Two stationary round parts in a motor have to be held down in their bores, and the same piece should do both: the outer ring of a ball bearing, 35 mm across with its face solid outside 30 mm, and a resolver stator, 37 mm outside and 21 mm inside, which must turn freely to any angle before it is locked. Each stands 0.3 mm proud of a hub with three M4 threads at 120° on a 24 mm radius. Shaft parts up to 21.4 mm across turn in the middle, the resolver's wires leave its face 13 mm from the axis, the surrounding cavity is 64 mm across, and 4,000 pieces are needed a year.

A flat ring does both jobs, because neither part needs anything but pressure on its rim. Laser-cut S355 sheet, 3 mm thick and zinc plated, needs no tool and no machining.

The 31 mm bore is set from both sides. It has to overlap the 35 mm bearing, and gets about 1.7 mm of its face inside the broken edge. It also has to clear the turning parts and let the resolver's wires out at 13 mm radius.

The outside is 60 mm, 2 mm clear of the cavity all round, and leaves 3.7 mm of metal beyond the screw holes. Those are 4.5 mm for M4. Because the held part stands 0.3 mm proud, the ring touches it before the hub, and all the screws' force goes into the clamping. With no key or tab, the resolver can be locked at any angle. Only the screws centre the ring.

The model, in FreeCAD:

```python
"""Clamp ring. Bears on the front bearing's outer ring, or on the resolver's stator, and stays clear of the hub; 0.6 N m a screw."""

import math
import FreeCAD as App
import Part
from FreeCAD import Vector

M4_CLEAR = 4.5
CLAMP_D = 60
CLAMP_BORE = 31
CLAMP_T = 3
CLAMP_R = 24
CLAMP_ANGLE = 90


def polar(radius, degrees):
    return radius * math.cos(math.radians(degrees)), radius * math.sin(math.radians(degrees))


CLAMP_HOLES = [polar(CLAMP_R, CLAMP_ANGLE + 120 * k) for k in range(3)]

ring = Part.makeCylinder(CLAMP_D / 2, CLAMP_T)
ring = ring.cut(Part.makeCylinder(CLAMP_BORE / 2, CLAMP_T + 2, Vector(0, 0, -1)))
for x, y in CLAMP_HOLES:
    ring = ring.cut(Part.makeCylinder(M4_CLEAR / 2, CLAMP_T + 2, Vector(x, y, -1)))

result = ring
Part.show(result)
```
